Close the top of a small drive gearbox. Origin: output axis, at floor level; y towards the motor, z up, in mm.

- Case: rim at z 42.3, 26.6 wide, y -11.8 to 60.3, corners R3, walls 1.4. Its three screw bosses, 5.5 across, end at z 43.3 at (0,-17) and (±18.5,46), for 2.6 x 8 screws.
- Motor: axis along y at z 42.3, half of it above the rim. Body 20.1 wide, 15.1 high, y 33.6 to 58.6; front boss 6.1; at the rear a boss, 10 across and 2.3 long, and two terminals, 3 long, at x ±6.6.
- Two gears run on 2 mm pins at y 10 and 20. Gear tops are at z 43.5 and 46.6, with 0.1 free under each gear; pin tops are at 49.5. The pins stand loose in the case.
- Two 1.3 mm leads run side by side over the top, along y at x 0, and need a guide near y 5.

There is room up to z 57. The gears are greased. 200,000 a year.

The lid has to hold the motor down, steady the gear pins and keep the gears from climbing. ABS, injection moulded, is stiff enough and matches a screwed housing.

It is a box with a 1.6 mm roof whose top is at z 52. Two bosses, 4.6 mm across, hang from the roof over the pins and end 0.15 mm above the gears; with the 0.1 mm below them, their end play is 0.25 mm. Their 2.1 mm bores hold the pins upright, and the roof at z 50.4 keeps them in.

A front wall is cut to the motor's boss, and two ribs, at y 38 and 51, to its body, whose upper half they clamp. An opening in the rear wall clears the rear boss and the terminals.

The three ears drop 1 mm over the case's bosses, so the lid finds its place before a screw goes in. On top, two posts form a fork for the leads.

The part in FreeCAD (millimetres):

```python
"""Gearbox lid."""

import FreeCAD as App
import Part
from FreeCAD import Vector
from math import radians, tan

WALL = 1.6
DRAFT = 1
BOSS_D = 5.5
CLEAR_D = 2.9
NEST = 1  # a boss stands this deep in the piece that is screwed to it
TOWER_D = 8.8
MOTOR_D = 20.1
MOTOR_FLATS = 15.1
MOTOR_L = 25
MOTOR_BOSS_D = 6.1
MOTOR_REAR_D = 10
MOTOR_TAG_X = 6.6
MOTOR_TAG_L = 3
MODULE = 0.5
SHIFT = 0.3
MOTOR_TEETH = 8
PINION_TEETH = 10
SPUR_TEETH = 30
CENTRES = MODULE * (PINION_TEETH + SPUR_TEETH) / 2  # thinning and the bearings' play give the backlash
END_PLAY = 0.15  # above the gears; the case leaves 0.1 more below them
RUN_BORE = 2.1
SPUR_FACE = 3
PINION_FACE = 4
CROWN_DISC = 1.5
HUB_D = 4.6
SPLIT_Z = 42.3
LID_Z = 52
CASE_W, CASE_FROM_Y, CASE_TO_Y = 27, -12, 60.5
SPUR_Z = 36.5
CROWN_Z = 40
GEAR_PINS = [(0, CENTRES), (0, 2 * CENTRES)]
DRIVE_MOTOR_Y, CRADLE_RIBS_Y = 33.6, (38, 51)
CASE_SCREW_SPAN, CASE_SCREW_Y = 37, 46
CASE_SCREWS = [(0, -17), (-CASE_SCREW_SPAN / 2, CASE_SCREW_Y), (CASE_SCREW_SPAN / 2, CASE_SCREW_Y)]
DRIVE_FORK = (0, 5)


def post(places, root, tip, d, draft=DRAFT):
    """Round bosses, or the holes of core pins; d is the diameter at the tip."""
    height = abs(tip - root)
    direction = Vector(0, 0, 1 if tip > root else -1)
    if draft:
        root_r = d / 2 + height * tan(radians(draft))
        return [Part.makeCone(root_r, d / 2, height, Vector(x, y, root), direction) for x, y in places]
    return [Part.makeCylinder(d / 2, height, Vector(x, y, root), direction) for x, y in places]


def bore(places, root, tip, d, lead=0.3):
    """Parallel holes with a lead-in at their mouth."""
    if not lead:
        return post(places, root, tip, d, 0)
    neck = root + (lead if tip > root else -lead)
    return post(places, neck, tip, d, 0) + post(places, root, neck, d, 45)


def patch(length, width, y, z, r=0):
    """Rectangle with corner radius r about (0, y)."""
    a, b = length / 2 - r, width / 2 - r
    corners = [Vector(a, y + b, z), Vector(-a, y + b, z), Vector(-a, y - b, z), Vector(a, y - b, z)]
    if not r:
        return Part.makePolygon(corners + corners[:1])
    arcs = [Part.makeCircle(r, c, Vector(0, 0, 1), 90 * i, 90 * i + 90) for i, c in enumerate(corners)]
    edges = []
    for arc, following in zip(arcs, arcs[1:] + arcs[:1]):
        edges += [arc, Part.makeLine(arc.Vertexes[-1].Point, following.Vertexes[0].Point)]
    return Part.Wire(edges)


def prism(length, width, y, root, tip, draft=DRAFT, r=0):
    """Walls, ribs and pockets; the outline is that of the root."""
    inset = abs(tip - root) * tan(radians(draft))
    root_wire = patch(length, width, y, root, r)
    tip_wire = patch(length - 2 * inset, width - 2 * inset, y, tip, r - inset if r else 0)
    return Part.makeLoft([root_wire, tip_wire], True, True)


def wire_fork(x, y, root):
    return post([(x + s, y) for s in (-2.6, 2.6)], root, root + 4.5, 2.4)


def crown_levels(pinion):
    """How far the tips and the roots of a crown gear's teeth lie from its pinion's axis."""
    pitch_r = MODULE * pinion / 2
    return pitch_r - MODULE * (1 - SHIFT) + 0.1, pitch_r + MODULE * (1.3 + SHIFT)


CROWN_ROOT = SPLIT_Z + crown_levels(MOTOR_TEETH)[1] - CROWN_Z
LID_ROOF_Z = LID_Z - WALL


def case_prism(grow, tip):
    length, width = CASE_W + 2 * grow, CASE_TO_Y - CASE_FROM_Y + 2 * grow
    return prism(length, width, (CASE_FROM_Y + CASE_TO_Y) / 2, SPLIT_Z, tip, r=3 + grow)


def tag_opening():
    """In the gearbox's rear wall, round the motor's rear bearing and its tags."""
    centre = Vector(0, DRIVE_MOTOR_Y + MOTOR_L - 1, SPLIT_Z)
    ellipse = Part.Ellipse(
        centre + Vector(MOTOR_TAG_X + 2, 0, 0), centre + Vector(0, 0, MOTOR_REAR_D / 2 + 0.5), centre
    )
    return Part.Face(Part.Wire(ellipse.toShape())).extrude(Vector(0, MOTOR_TAG_L + 1, 0))


def motor_room():
    """The drive motor, the seat of its boss and the opening for its tags."""
    front = Vector(0, DRIVE_MOTOR_Y, SPLIT_Z)
    motor = Part.makeCylinder(MOTOR_D / 2, MOTOR_L, front, Vector(0, 1, 0))
    flats = Part.makeBox(2 * MOTOR_D, MOTOR_L, MOTOR_FLATS, front - Vector(MOTOR_D, 0, MOTOR_FLATS / 2))
    boss = Part.makeCylinder(MOTOR_BOSS_D / 2 + 0.05, 3, front, Vector(0, -1, 0))
    return [motor.common(flats), boss, tag_opening()]


def motor_cradle(root):
    width = CASE_W - 2.2
    walls = [prism(width, WALL + 0.2, DRIVE_MOTOR_Y - (WALL + 0.2) / 2, root, SPLIT_Z, 0.6)]
    walls += [prism(width, 1.4, y, root, SPLIT_Z, 0.6) for y in CRADLE_RIBS_Y]
    return walls


def lugs(places, width, root, tip):
    """Arms from the gearbox out to the places."""
    arms = []
    for x, y in places:
        start = Vector(0.4 * x, y if x else CASE_FROM_Y + 4, root)
        end = Vector(x, y, root)
        along = (end - start).normalize() * (width / 2)
        side = Vector(-along.y, along.x, 0)
        outline = Part.Wire([
            Part.Arc(end - side, end + along, end + side).toShape(),
            Part.makeLine(end + side, start + side),
            Part.makeLine(start + side, start - side),
            Part.makeLine(start - side, end - side),
        ])
        arms.append(Part.Face(outline).extrude(Vector(0, 0, tip - root)))
    return arms


LID_EAR_Z = SPLIT_Z + NEST + WALL


def make_gearbox_lid():
    gear_tops = SPUR_Z + PINION_FACE + SPUR_FACE, CROWN_Z + CROWN_ROOT + CROWN_DISC
    lid = case_prism(-0.2, LID_Z)
    lid = lid.makeFillet(1.5, [e for e in lid.Edges if e.CenterOfMass.z > LID_Z - 0.01])
    lid = lid.fuse(lugs(CASE_SCREWS, TOWER_D, SPLIT_Z, LID_EAR_Z)).removeSplitter()
    lid = lid.cut(case_prism(-WALL - 0.1, LID_ROOF_Z))
    lid = lid.fuse(motor_cradle(LID_ROOF_Z)).removeSplitter()
    lid = lid.cut(motor_room())
    for pin, top in zip(GEAR_PINS, gear_tops):
        lid = lid.fuse(post([pin], LID_ROOF_Z, top + END_PLAY, HUB_D))
        # the wide mouth clears the stub of the gear's sprue
        lid = lid.cut(bore([pin], top + END_PLAY, LID_ROOF_Z, RUN_BORE, 0.7))
    lid = lid.cut(bore(CASE_SCREWS, SPLIT_Z, SPLIT_Z + NEST, BOSS_D + 0.2))
    lid = lid.cut(bore(CASE_SCREWS, LID_EAR_Z, SPLIT_Z + NEST, CLEAR_D, 0))
    lid = lid.fuse(wire_fork(*DRIVE_FORK, LID_Z))
    return lid.removeSplitter()


result = make_gearbox_lid()
Part.show(result)
```
